This tyre runs on the hubless rear caster of a carrier robot, indoors and in rain, and takes 490 N when the loaded robot meets a 20 mm sill. It is fixed for life to an aluminium rim 127 mm across and 13 wide, whose one side face reaches in to a 107 mm bore and whose other side is open at 116 mm, where a bearing and then a retaining ring of 116.1 mm are pressed in after the tyre is on. The wheel turns in a fork with walls 10.5 mm either side of its mid-plane and a clear radius of 75 mm; supply 600 a year, in the customer's orange.

The tyre must never creep off a narrow rim, so I mould it straight round the metal in orange TPU, which resists wear and water. The mould is small.

It is 143 mm across and 18 wide. That leaves 3.5 mm to the fork over the tread and 1.5 mm at each side. The tread is 8 mm thick to soften the edge of a sill. On both sides the TPU wraps 2.5 mm round the rim and locks itself in place, even if the bond lets go.

The two sides differ. On the closed side it covers the rim's face down to the 107 mm bore. On the open side it stops at 117 mm, so the bearing and its retaining ring pass without scraping the plastic. The outer edges have a 1 mm radius.

The part in build123d (millimetres):

```python
"""Caster tyre."""

import math
from build123d import *

CASTER_R, CASTER_W, CASTER_TYRE_BORE = 71.5, 18, 107
RACE_OD = 116
CASTER_RIM_D, CASTER_RIM_W = 127, 13


def outline(*corners, on=Plane.XY):
    """A closed outline. A corner's third number rounds it, or bevels it if negative."""
    points, runs = [Vector(*c[:2]) for c in corners], []
    for k, (corner, p) in enumerate(zip(corners, points)):
        size = corner[2] if len(corner) > 2 else 0
        a, b = (points[k - 1] - p).normalized(), (points[(k + 1) % len(points)] - p).normalized()
        half = math.acos(max(-1, min(1, a.dot(b)))) / 2
        cut = size / math.tan(half) if size > 0 else -size
        crown = p + (a + b).normalized() * (size / math.sin(half) - size) if size > 0 else None
        runs.append((p + a * cut, crown, p + b * cut))
    edges = []
    for (start, crown, end), following in zip(runs, runs[1:] + runs[:1]):
        if (end - start).length > 1e-6:
            edges.append(Edge.make_line(start, end) if crown is None else Edge.make_three_point_arc(start, crown, end))
        if (following[0] - end).length > 1e-6:
            edges.append(Edge.make_line(end, following[0]))
    face = Face(Wire(edges))
    return on * (face if face.normal_at().Z > 0 else -face)


def lathe(*corners, base=0):
    """A half section (radius, station) about z; station base becomes z = 0."""
    return outline(*[(c[0], c[1] - base, *c[2:]) for c in corners], on=Plane.XZ)


def caster_tyre_section():
    w, core, rim = CASTER_W / 2, CASTER_RIM_W / 2, CASTER_RIM_D / 2
    return lathe((RACE_OD / 2 + 0.5, -w), (CASTER_R, -w, 1), (CASTER_R, w, 1), (CASTER_TYRE_BORE / 2, w), (CASTER_TYRE_BORE / 2, core), (rim, core, -0.5), (rim, -core, -0.5), (RACE_OD / 2 + 0.5, -core))


with BuildPart() as tyre:
    revolve(caster_tyre_section(), Axis.Z)

result = tyre.part
```
